On a hob spindle of 70 mm diameter, a worm wheel has to be held with its throat exactly opposite its worm. The part wanted fills the space between the front bearing's inner ring and the wheel's hub, whose faces stand 243 mm apart, and is clamped there by a lock nut behind the stack; on the way it turns inside a fixed collar of 86 mm bore. The worm, with 78 N m at 40 mm radius, also pushes the wheel along the spindle, which turns at 22 to 133 rpm in oil, and one is needed for each of 30 machines a year.

The length does the main work: 243 mm sets the wheel's throat on the worm's axis, measured from the front bearing. A loose tube does this on a plain 70 mm spindle, so the spindle needs no extra shoulder there.

The bore is 70.2 mm, which slides over the spindle without being a fit. The outside is 82 mm, which leaves 2 mm all round in the fixed collar and gives a 5.9 mm wall. At the front bearing that is too large. The bearing is a 32014 with the small end of its inner ring toward the spacer, where its cage stands out, and bearing tables allow a shoulder of 78 mm at most there. A plain 82 mm tube is 80 mm across its face and 82 mm behind the chamfer, so it can rub the cage. The last 8 mm at the bearing's end are therefore turned down to 78 mm, which leaves a 3.9 mm wall there, and the spacer must go on with this end toward the bearing.

The worm pushes with about 78 / 0.04 = 2 kN before friction. Inside the 1 mm chamfer, 1,150 mm² of face remains at the wheel's end, so that adds under 2 MPa to the nut's clamping, and plain C45 will do. The end turned down to 78 mm keeps about 670 mm², which takes 3 MPa.

It is turned, then ground on both ends. If the ends were out of parallel, the lock nut would bend the spindle as it was drawn up and the wheel would run out.

The model, in OpenSCAD:

```openscad
// Front spacer.

$fn = 180;

DRIVE_Y = -435;  // the worm's axis, as a place along the spindle
MAIN_BEARING_Y = [-228, -108];
WHEEL_HUB = [-80, 45];  // ends of the hob wheel's hub, which is clamped between two spacers
SPINDLE_SPACER_D = 82;
SPINDLE_D = 70;
SEAL_RING_L = 14;
ROLLER_BEARING_32014 = [70, 110, 25, 25, 19];
BEARING_END = [78, 8];  // turned down to clear the front bearing's cage: diameter, long

SPINDLE_SEAT = SEAL_RING_L + ROLLER_BEARING_32014[2];
bore = SPINDLE_D + 0.2;
outside = SPINDLE_SPACER_D;
long = MAIN_BEARING_Y[1] - SPINDLE_SEAT - DRIVE_Y - WHEEL_HUB[1];
edge = 1;

// A ring from z = 0 up, with its outside chamfered and its top end turned down.
module ring(d, length, bore, edge, end) {
    rotate_extrude()
        polygon([
            [bore / 2, 0],
            [d / 2 - edge, 0],
            [d / 2, edge],
            [d / 2, length - end[1] - edge],
            [d / 2 - edge, length - end[1]],
            [end[0] / 2, length - end[1]],
            [end[0] / 2, length - edge],
            [end[0] / 2 - edge, length],
            [bore / 2, length]
        ]);
}

ring(outside, long, bore, edge, BEARING_END);
```
